When a plate reader's drawer is in, a flap must close its port against room light. Dimensions are in mm from the hinge axis: y along it from the middle, z up, x outward.

- Seat: a flat frame face at x −2.25, with a mouth at y ±60 and z 4 to 37.
- The frame leaves room to y ±71.5 and from z −2.5 to 43.
- Hinge: two fixed 2 mm pins, reaching in from the sides to y ±58.5.
- Two torsion springs shut it: coils 4.5 in diameter, on the axis at y ±63.9 to ±70.5, each pressing a leg at x 1.75, up to z 6.
- The outgoing drawer, underside at z 6, pushes it open; it can turn 107°.
- A sensor 6 behind the seat, at y 66.5, z 16, must detect a 5 x 2 magnet in the shut flap.
- Spills, 70% ethanol.
- Make 600 a year.

The flap is a light shutter that the drawer opens and springs close. I mould it in black ABS, 4 mm thick, with the hinge barrel in one piece.

It is 141.4 mm wide and reaches z 42. That overlaps the mouth by 10.7 mm at each side and 5 mm at the top, so light has a long, narrow way round.

The barrel is 4 mm in diameter and ends at y ±63.5, just short of the springs. Beyond it the flap starts 2.8 mm above the axis, clear of the coils' 2.25 mm radius, and the spring legs bear on its front. The barrel and the strip above it stand 0.25 mm off the seat, so they turn without rubbing.

Holes of 2.2 mm run on the 2 mm pins, with 5 mm of bearing at each end. They lie across the mould's pull, so slides form them.

The magnet's pocket opens at the back, toward the sensor and outside the mouth. It leaves 1.9 mm of plastic in front.

CAD program (CadQuery, mm):

```python
"""Flap. Here x starts 2 mm behind the seat, so the hinge axis is at x 4.25; y and z are as in the brief."""

import cadquery as cq

MAGNET = (5, 2)
PORT_HALF = 74.5
PORT_T = 2
FLAP_X = 4.25
FLAP_T = 4
FLAP_HALF = 70.7
FLAP_TOP = 42
FLAP_NOTCH = 63.5
FLAP_PIN = (2, 16)
FLAP_HOLE = (FLAP_PIN[0] + 0.2, PORT_HALF - FLAP_PIN[1] - 0.5)
FLAP_MAGNET_AT = (66.5, 16)


def flap_pin_hole():
    return (
        cq.Workplane("XZ", origin=(FLAP_X, FLAP_HOLE[1], 0))
        .circle(FLAP_HOLE[0] / 2)
        .extrude(-(PORT_HALF - FLAP_HOLE[1]))
    )


def flap_outside():
    outline = cq.Sketch().rect(2 * FLAP_HALF, FLAP_TOP - 2.8).vertices().fillet(1)
    panel = (
        cq.Workplane("YZ", origin=(PORT_T, 0, (2.8 + FLAP_TOP) / 2))
        .placeSketch(outline)
        .extrude(FLAP_T, taper=1)
    )
    web = cq.Workplane("XY", origin=(PORT_T + 0.25, -FLAP_NOTCH, 0)).box(
        FLAP_T - 0.25, 2 * FLAP_NOTCH, 4, centered=False
    )
    barrel = (
        cq.Workplane("XZ", origin=(FLAP_X, 0, 0))
        .circle(FLAP_T / 2)
        .extrude(FLAP_NOTCH, both=True)
    )
    return panel.union(web).union(barrel)


pin_hole = flap_pin_hole()
magnet = (
    cq.Workplane("YZ", origin=(PORT_T, 0, 0))
    .moveTo(*FLAP_MAGNET_AT)
    .circle((MAGNET[0] + 0.1) / 2)
    .extrude(MAGNET[1] + 0.1)
)

result = flap_outside().cut(pin_hole).cut(pin_hole.mirror("XZ")).cut(magnet)
```
